A 7 kg control case, 280 mm long and 310 mm wide, stands on a trolley shelf in the rain, and this part is the surface under it. Take the middle of the case's four feet as datum: they are 16 mm across, at 111 mm fore and aft and 93 mm to each side. M5 thumb screws from below hold the case through the two rear feet. The shelf has two stainless arms, 20 mm square, with centre lines 182 mm to each side, that run from 155 mm behind the datum to 183 mm ahead. The handles beside it leave 483 mm of width. The whole shelf leans 9° backward. One for each of 200 trolleys a year.

The case needs a floor that can't collect water and has no sharp edge near the operator's hands. It is 1 mm stainless 304, cut by laser, bent and welded to the two arms.

The floor is 380 × 366 mm, so its sides end over the middle of the arms. All four edges turn up in 16 mm lips, flared at 45°, which stiffen the thin sheet. The lips widen outward toward the corners, where a slot about 3 mm wide stays open down to the floor, and their cut edges are brushed round. At the foot of each slot the floor's corner and the ends of the bends are still drawn sharp, so the part misses the need for no sharp edge there. The floor's corners must be cut with a 1 mm radius, and these edges brushed round too, before the sheet is bent. Over the lips it is about 392 mm wide, well inside the handles.

Because the shelf leans back, water runs to the rear edge. Two 6 mm drains sit there, 10 mm from the bend and 150 mm to each side. The thumb screws pass through 6.5 mm holes, which leave 1.5 mm of play to find the case's threads.

The part in build123d (millimetres):

```python
"""Tray. The origin is the middle of the floor's underside, 13 mm behind the middle of the case's feet; x runs forward and z up.
TRAY_U and CASE_U are distances forward of the trolley's wheel axle."""

import math
from build123d import *

CLEAR = {1.6: 1.8, 2: 2.4, 2.5: 2.9, 3: 3.4, 4: 4.5, 5: 5.5, 6: 6.6, 8: 9, 10: 11}  # clearance holes
TRAY_T, TRAY_U, TRAY_WIDTH, TRAY_LIP, TRAY_FLARE, TRAY_R, TRAY_CORNER = 1, (-58, 322), 366, 16, 45, 1.5, 2
TRAY_BREAK = 0.3  # the lips' cut edges are brushed round as the tray is polished
DRAIN_D, DRAIN_IN, DRAIN_Y = 6, 10, 150  # along the tray's low edge
CASE_L = 276
CASE_W = 306
CASE_U = 145
FOOT_IN = (27, 60)
THUMB_SCREW = (5, 16, 20, 11.5)
CUT = Mode.SUBTRACT
LOW = (Align.CENTER, Align.CENTER, Align.MIN)
CENTRE = ((0, 0),)


def rod(d, start, end, at=CENTRE, plane=Plane.XY, mode=Mode.ADD):
    """Round bosses from start to end along the plane's normal."""
    with Locations(*[plane.location * Pos(x, y, min(start, end)) for x, y in at]):
        Cylinder(d / 2, abs(end - start), align=LOW, mode=mode)


def hole(d, start, end, at=CENTRE, plane=Plane.XY):
    rod(d, start, end, at, plane, CUT)


def bent_strip(start, heading, thickness, radius, legs, plane):
    """The side view of bent sheet. legs: flat length, bend, flat length, ...; a positive bend turns left, and the sheet lies to the left of start."""
    at, faces = Pos(*start) * Rot(0, 0, heading), []
    for k, size in enumerate(legs):
        if k % 2 == 0:
            faces.append(at * Face(Wire.make_polygon([(0, 0), (size, 0), (size, thickness), (0, thickness)])))
            at = at * Pos(size, 0)
        else:
            centre = (0, radius + thickness, 0) if size > 0 else (0, -radius, 0)
            faces.append(at * Face.revolve(Edge.make_line((0, 0), (0, thickness)), abs(size), Axis(centre, (0, 0, math.copysign(1, size)))))
            at = at * Pos(*centre) * Rot(0, 0, size) * Pos(*centre).inverse()
    return [plane * face for face in faces]


TRAY_FLOOR = (TRAY_U[1] - TRAY_U[0], TRAY_WIDTH)
TRAY_NOTCH = 1
TRAY_SIDES = [(90 * k, TRAY_FLOOR[k % 2] / 2, TRAY_FLOOR[1 - k % 2] - 2 * TRAY_NOTCH) for k in range(4)]  # turn, distance and width of each lip
FEET = [(x * (CASE_L / 2 - FOOT_IN[0]), y * (CASE_W / 2 - FOOT_IN[1])) for x in (-1, 1) for y in (-1, 1)]
REAR_FEET = FEET[:2]
TRAY_HOLES = [(CLEAR[THUMB_SCREW[0]] + 1, [(x + CASE_U - sum(TRAY_U) / 2, y) for x, y in REAR_FEET]), (DRAIN_D, [(DRAIN_IN - TRAY_FLOOR[0] / 2, y) for y in (-DRAIN_Y, DRAIN_Y)])]


def tray_lip(width):
    """Starts at x = 0, and widens toward the corners, where a slot of about 3 mm stays open."""
    tip = width / 2 + TRAY_LIP * math.cos(math.radians(TRAY_FLARE))
    with BuildSketch() as lip:
        Polygon((0, -width / 2), (TRAY_LIP, -tip), (TRAY_LIP, tip), (0, width / 2), align=None)
        fillet(lip.vertices().group_by(Axis.X)[-1], TRAY_CORNER)
    return lip.sketch


def brushed_lip(width):
    with BuildPart() as lip:
        extrude(tray_lip(width), TRAY_T, dir=(0, 0, 1))
        fillet([e for e in lip.edges().filter_by(Plane.XY) if e.center().X > TRAY_BREAK], TRAY_BREAK)
    return lip.part


lips = {width: brushed_lip(width) for _, _, width in TRAY_SIDES}
with BuildPart() as tray:
    Box(*TRAY_FLOOR, TRAY_T, align=LOW)
    for d, places in TRAY_HOLES:
        hole(d, 0, TRAY_T, places)
    for turn, reach, width in TRAY_SIDES:
        side = Rot(0, 0, turn)
        extrude(bent_strip((reach - 1, 0), 0, TRAY_T, TRAY_R, [1, TRAY_FLARE], Plane(side * Plane.XZ.offset(width / 2).location)), width, dir=Vector(0, 1, 0).rotate(Axis.Z, turn))
        with Locations(side * Pos(reach, 0, TRAY_R + TRAY_T) * Rot(0, -TRAY_FLARE, 0) * Pos(0, 0, -TRAY_R - TRAY_T)):
            add(lips[width])

result = tray.part
```
